A mower's cutting deck hangs from its frame on swinging links. Needed is the piece that joins the two pivot eyes of a front link.

Datum: the middle of the upper eye.
- Both eyes are steel, 29.8 mm in diameter and 40 mm long, with parallel axes 291 mm apart.
- The lower eye's middle lies 18 mm to one side of the upper one's, along those axes.
- Each eye sits in a fork 44 mm wide inside, and the piece swings between the fork's cheeks.
- It is pushed or pulled with up to 5 kN.
- Wet grass and stones reach it.
- Yearly need: 600, two for each machine.

The eyes are 18 mm out of line, but a straight piece can still join them if it runs midway, 9 mm off each eye's middle. A 22 mm tube then ends flush with one end of each eye (9 + 11 = 20 mm) and stays inside both forks. So no bend is needed.

I use 22 × 3 tube of S355, sawn to 273 mm and notched at both ends to a 30 mm circle, so that it sits on the eyes for a weld all round. Where tube and eye end flush, the bead is ground flat, because only (44 − 40)/2 = 2 mm is left to the fork's cheek.

The offset bends it. At 5 kN the pull gives 5,000/179 = 28 N/mm², and the bending 5,000 × 9/753 = 60 N/mm². The sum of 88 is a quarter of the yield strength. Buckling is far off at this length. The welded link is powder coated as one.

The part in CadQuery (millimetres):

```python
"""Link rod. The origin lies on the upper eye's axis, 9 mm from that eye's middle toward the lower eye's side; z runs to the lower eye."""

import math
import cadquery as cq

REACH = (-287, -48)
LINK_L = math.hypot(*REACH)
EYE_D = 30
LINK_D = 22
LINK_WALL = 3
LINK_HORN = 9
LINK_NOTCHES = [(0, z) for z in (0, LINK_L)]

notches = (
    cq.Workplane("XZ")
    .pushPoints(LINK_NOTCHES)
    .circle(EYE_D / 2)
    .extrude(LINK_D, both=True)
)

result = (
    cq.Workplane("XY", origin=(0, 0, LINK_HORN))
    .circle(LINK_D / 2)
    .circle(LINK_D / 2 - LINK_WALL)
    .extrude(LINK_L - 2 * LINK_HORN)
    .cut(notches)
)
```
